- Stiffens the inner half of a drone's right wing panel and joins its two thin plastic skins from inside.
- Datum: leading edge at the panel's root; stations outward, y aft.
- The skins' inner faces are supplied as surfaces. The chord is 219 mm at the root and 190 at station 250.
- Plywood ribs stand at stations 2.5, 60 and 96, and are 3, 2 and 6 mm thick. The noses of the second and third keep clear of the leading-edge seam.
- A 10 mm carbon spar starts at y = 114, its axis 0.5 mm above the chord plane, swept 16.3°. It carries the bending and hardly grows with heat, while the skins do.
- The next frame begins at station 250.
- From station 175 an elevon takes the trailing edge's place. Ahead of it a hinge spar closes the skins; its front face runs from y = 214 at station 191 to y = 233 at station 250.
- A three-wire servo lead, 1 mm a core, passes through near the leading edge. It is drawn in with its socket on, which is 10.4 x 4.4 mm.
- Air load 0.75 kPa; 0 to 40 °C.
- 120 a year.

The skins need support and a proper glue lap, while the spar must not fight them when they warm up. PA12 grows much as the skins do, so I glue the frame to both of them and let it slide on the spar through 10.3 mm bores in short bosses.

Printing makes it one piece. A 0.9 mm channel laps the leading-edge seam from station 4 to 250, passing ahead of the plywood noses. A wedge joins the trailing edge as far as station 167.

Outboard of the thick plywood rib, three webs stand at 21, 38 and 58% of the chord. Each is an I: a 0.9 mm web, pierced to save weight, with 5 mm flanges for the adhesive. Ribs 1 mm thick at station 165 and at the outer end tie them together and hold the section's shape. In both ribs a slot at 12.5% of the chord passes the servo lead.

CAD program (CadQuery, mm):

```python
"""Right inner frame, built as the left one and mirrored.

Stations run toward -x from the panel's root; y = 0 lies 122 mm aft of the leading edge there, and z = 0 is the chord plane, z up."""

import math
import cadquery as cq

BOND = 0.16  # line of methacrylate adhesive between two shells, and between a shell and its ribs
SEAM_LAP, STRIP_WALL = 10, 0.9  # printed joining strips lap each shell so far behind its rim
SEAM_X = 300
SEAM_LE, SEAM_TE = -122, 97
LE_SWEEP = 22.3
TE_SWEEP = 16.4
TE_SWEEP_INNER = 12.5
THICKNESS, CAMBER, REFLEX_AT = 0.12, 0.018, 0.85  # reflexed section; the camber runs out toward the tip as washout
TE_RADIUS = 0.7  # of the mould's trailing edge
SKIN_WALL = 0.9
FIN_STATION = 584
PANEL_SPAR_D, PANEL_SPAR_Y, PANEL_SPAR_SWEEP, PANEL_SPAR_LENGTH = 10, -8, 16.3, 592
PLY = 3
THIN_PLY = 2
THICK_PLY = 6
PANEL_RIBS, PANEL_RIB_THICK = (2.5, 60, 96), (PLY, THIN_PLY, THICK_PLY)
INNER_WEBS = (0.21, 0.38, 0.58)
WEB_WALL = 0.9
WEB_FLANGE = 5
FRAME_JOINT = 250
FRAME_RIB = 1
INNER_RIBS = (165, FRAME_JOINT - (FRAME_RIB + BOND) / 2)
HINGE_STATION = 190
HINGE_CHORD = 0.76
HINGE_SPAR = (-13, -7.2)


def tan(degrees):
    return math.tan(math.radians(degrees))


def sin(degrees):
    return math.sin(math.radians(degrees))


def cos(degrees):
    return math.cos(math.radians(degrees))


def crossing(f, inside, outside):
    """Where f turns from negative to positive."""
    while abs(outside - inside) > 0.0005:
        middle = (inside + outside) / 2
        inside, outside = (middle, outside) if f(middle) < 0 else (inside, middle)
    return (inside + outside) / 2


def spline(points):
    return cq.Edge.makeSpline(points, [points[1] - points[0], points[-1] - points[-2]], parameters=list(range(len(points))), scale=False)


def band(one, other):
    """The closed outline between two runs of points."""
    return cq.Wire.assembleEdges([spline(one), cq.Edge.makeLine(one[-1], other[-1]), spline(other[::-1]), cq.Edge.makeLine(other[0], one[0])])


def block(x0, x1, y0, y1, z0, z1):
    return cq.Workplane(origin=(x0, y0, z0)).box(x1 - x0, y1 - y0, z1 - z0, centered=False)


def rod(d, start, end):
    way = cq.Vector(end) - cq.Vector(start)
    return cq.Workplane(obj=cq.Solid.makeCylinder(d / 2, way.Length, cq.Vector(start), way))


def wing_edges(x):
    """Leading and trailing edge at x from the middle."""
    out = x - SEAM_X
    return SEAM_LE + out * tan(LE_SWEEP), SEAM_TE + out * tan(TE_SWEEP if out > 0 else TE_SWEEP_INNER)


def foil(y, z, lead, trail, thickness, camber, wall):
    """How far a point lies outside an aerofoil's mould, which is one wall under its outside; z counts from the chord."""
    lead, trail, k = lead + wall, trail - wall - TE_RADIUS, 2.6 * (thickness * (trail - lead) / 2 - wall)
    u = min((y - lead) / (trail - lead), 1)
    v = max(u, 0)
    off = math.hypot(z - 9.6 * camber * (trail - lead) * v * (1 - v) * (REFLEX_AT - v), max(y - trail, 0))
    square = (k * k * (1 - v) ** 2 + TE_RADIUS**2) * u  # of the half thickness
    nose = k * k * (1 - v) * (1 - 3 * v) / (trail - lead) / 2
    return (off * off - square) / (math.hypot(off, nose) + math.sqrt(max(square, 0) + nose * nose))


def wing_mould(x, y, z, wall):
    return foil(y, z, *wing_edges(x), THICKNESS, CAMBER * min(1, 1 - (x - SEAM_X) / FIN_STATION), wall)


def panel_mould(x, y, z):
    return wing_mould(SEAM_X + x, y, z, SKIN_WALL)


def panel_height(x, y, side, out=0.0):
    """z of the outer panel's mould on that side, or of the surface that lies so far outside it."""
    return crossing(lambda z: panel_mould(x, y, z) - out, 1, 30 * side)


def rib_outline(mould, x, thick, middle, back):
    """A rib's outline (y, z) that clears the skins on both of its faces; mould(x, y, z) counts z from the chord."""
    def outside(y, z):
        return max(mould(x + way * thick / 2, y, z) for way in (-1, 1)) + BOND
    nose = crossing(lambda y: max(outside(y, 2), outside(y, -2)), middle, middle - 200)
    ys = [nose + (back - nose) * (k / 19) ** 1.8 for k in range(20)]
    upper, lower = ([(y, crossing(lambda z: outside(y, z), 0, 40 * side)) for y in ys[::side]] for side in (1, -1))
    return (
        cq.Workplane("YZ", origin=(x, 0, 0))
        .moveTo(*upper[0])
        .spline(upper[1:], includeCurrent=True)
        .lineTo(*lower[0])
        .spline(lower[1:], includeCurrent=True)
        .close()
    )


def lap(mould, rim, inward, inset):
    """Points across a seam, so far inside the mould: from the upper shell round the rim to the lower one."""
    start = rim + inward * crossing(lambda s: mould(*(rim + inward * s).toTuple()) + inset, 6, -1)

    def on_shell(share, side):
        def at(turn):
            return start + (inward * cos(turn) + cq.Vector(0, 0, side * sin(turn))) * (share * (SEAM_LAP - inset))
        return at(crossing(lambda turn: mould(*at(turn).toTuple()) + inset, 0, 110))
    shares = (0.1, 0.28, 0.58, 1)
    return [*(on_shell(share, 1) for share in shares[::-1]), start, *(on_shell(share, -1) for share in shares)]


def strip_section(mould, inside, inward, hollow):
    """A joining strip where the rim is met from a point inside: a channel in a leading edge, a wedge in a trailing edge."""
    rim = inside - inward * crossing(lambda s: mould(*(inside - inward * s).toTuple()), 0, 300)
    outer = lap(mould, rim, inward, BOND)
    return band(outer, lap(mould, rim, inward, BOND + STRIP_WALL) if hollow else [p + inward * (1.5 * STRIP_WALL) for p in (outer[0], outer[-1])])


HINGE_SWEEP = math.degrees(math.atan((1 - HINGE_CHORD) * tan(LE_SWEEP) + HINGE_CHORD * tan(TE_SWEEP)))
HINGE_Y = sum(share * y for share, y in zip((1 - HINGE_CHORD, HINGE_CHORD), wing_edges(SEAM_X + HINGE_STATION)))
PANEL_SPAR = cq.Plane(origin=(0, PANEL_SPAR_Y, 0.5), xDir=(0, 0, 1), normal=(cos(PANEL_SPAR_SWEEP), sin(PANEL_SPAR_SWEEP), 0))  # in the panel


def chord_y(x, share):
    lead, trail = wing_edges(SEAM_X + x)
    return lead + share * (trail - lead)


def spar_y(x):
    return PANEL_SPAR_Y + x * tan(PANEL_SPAR_SWEEP)


def web_section(x, share):
    """An I whose flanges are bonded to both skins."""
    def flange(side):
        corners = ((-WEB_WALL, WEB_WALL), (-WEB_FLANGE, WEB_WALL), (-WEB_FLANGE, 0), (WEB_FLANGE, 0), (WEB_FLANGE, WEB_WALL), (WEB_WALL, WEB_WALL))
        return [cq.Vector(x, y, panel_height(x, y, side, -BOND) - side * under) for wide, under in corners for y in [chord_y(x, share) + side * wide / 2]]
    return cq.Wire.makePolygon(flange(1) + flange(-1), close=True)


def wing_frame(strip_start, web_start, end, shares, ribs):
    """A joining strip in the leading edge, spar webs and ribs. Nylon grows with heat much as the skins do, so the frame slides on the carbon spar."""
    sections = [strip_section(panel_mould, cq.Vector(x, spar_y(x), 0), cq.Vector(0, 1, 0), hollow=True) for x in (strip_start, (strip_start + end) / 2, end)]
    part = cq.Workplane(obj=cq.Solid.makeLoft(sections))
    for share in shares:
        web = cq.Workplane(obj=cq.Solid.makeLoft([web_section(x, share) for x in (web_start, end)], True))
        for low, high in zip((web_start, *ribs), (*ribs, end)):
            count = int((high - low) / 22)
            for k in range(count):
                x = low + (high - low) * (k + 0.5) / count
                top, bottom = (panel_height(x, chord_y(x, share), side) for side in (1, -1))
                web = web.cut(rod(0.55 * (top - bottom), *((x, chord_y(x, share) + way * 8, (top + bottom) / 2) for way in (-1, 1))))
        part = part.union(web)
    for x in ribs:
        back = chord_y(x, 1) - 6 if x < HINGE_STATION else HINGE_Y + (x - 1 - HINGE_STATION) * tan(HINGE_SWEEP) + HINGE_SPAR[0] / cos(HINGE_SWEEP) - BOND
        rib = rib_outline(lambda *at: panel_mould(*at) + BOND, x, FRAME_RIB, spar_y(x), back)
        for share in (0.125, 0.295):
            y = chord_y(x, share)
            top, bottom = (panel_height(x, y, side) for side in (1, -1))
            rib = rib.moveTo(y, (top + bottom) / 2).slot2D(0.1 * (chord_y(x, 1) - chord_y(x, 0)), 0.5 * (top - bottom))
        part = part.union(rib.extrude(FRAME_RIB / 2, both=True))
        boss = rod(PANEL_SPAR_D + 2.6, *((at, spar_y(at), PANEL_SPAR.origin.z) for at in (x - 5, x + 5)))
        part = part.union(boss.intersect(block(max(x - 2.5, web_start), min(x + 2.5, end), -100, 300, -20, 20)))
    return part.cut(rod(PANEL_SPAR_D + 0.3, *(PANEL_SPAR.toWorldCoords((0, 0, z)) for z in (0, PANEL_SPAR_LENGTH))))


def make_left_inner_frame():
    start, webs = (PANEL_RIBS[k] + PANEL_RIB_THICK[k] / 2 + BOND for k in (0, 2))
    frame = wing_frame(start, webs, FRAME_JOINT - BOND / 2, INNER_WEBS, INNER_RIBS)
    sections = [strip_section(panel_mould, cq.Vector(x, spar_y(x), 0), cq.Vector(0, -1, 0), hollow=False) for x in (start, INNER_RIBS[0] + 2)]
    return frame.union(cq.Workplane(obj=cq.Solid.makeLoft(sections)))  # in the trailing edge


result = make_left_inner_frame().mirror("YZ")
```
